Two square steel plates, 3.42 mm thick, are held 26 mm apart under the camera head of a robot, and four of these pieces join them near the corners. Each meets an 8.2 mm hole in either plate, on a common axis; an M8 weld nut, 16.2 mm over its corners, hangs from the upper plate with its centre 17 mm from that axis. If the four carry the head's 3 g sideways shock alone, each is pushed or pulled with about 210 N, and the plates must come out parallel, with nothing standing proud of their outer faces. The yearly number is 400.

The gap has to be set by the piece itself, so it is a turned post with two shoulders 26 mm apart. S235 bar turns easily and welds to the plates.

The body is 12 mm thick. That leaves a 1.9 mm wide shoulder round each 8.2 mm hole, and 2.9 mm of air to the weld nut's corner.

An 8 mm peg at each end finds the plate's hole. It is 2.42 mm long, 1 mm less than the plate's thickness, so a plug weld fills the rest of the hole and can be dressed flush. A 0.5 mm chamfer helps the peg in.

The load hardly matters: 210 N on the peg's 50 mm² is about 4 MPa.

The model, in CadQuery:

```python
"""Spacer post."""

import cadquery as cq

GAUGE_10 = 3.42
MAST_PLATE_T = GAUGE_10
SPACER_GAP = 26
POST_D = 12
POST_PEG = 8

peg = MAST_PLATE_T - 1
post = (
    cq.Workplane("XY", origin=(0, 0, -peg))
    .circle(POST_PEG / 2)
    .extrude(SPACER_GAP + 2 * peg)
    .faces("|Z")
    .edges()
    .chamfer(0.5)
    .union(cq.Workplane("XY").circle(POST_D / 2).extrude(SPACER_GAP))
)

result = post
```
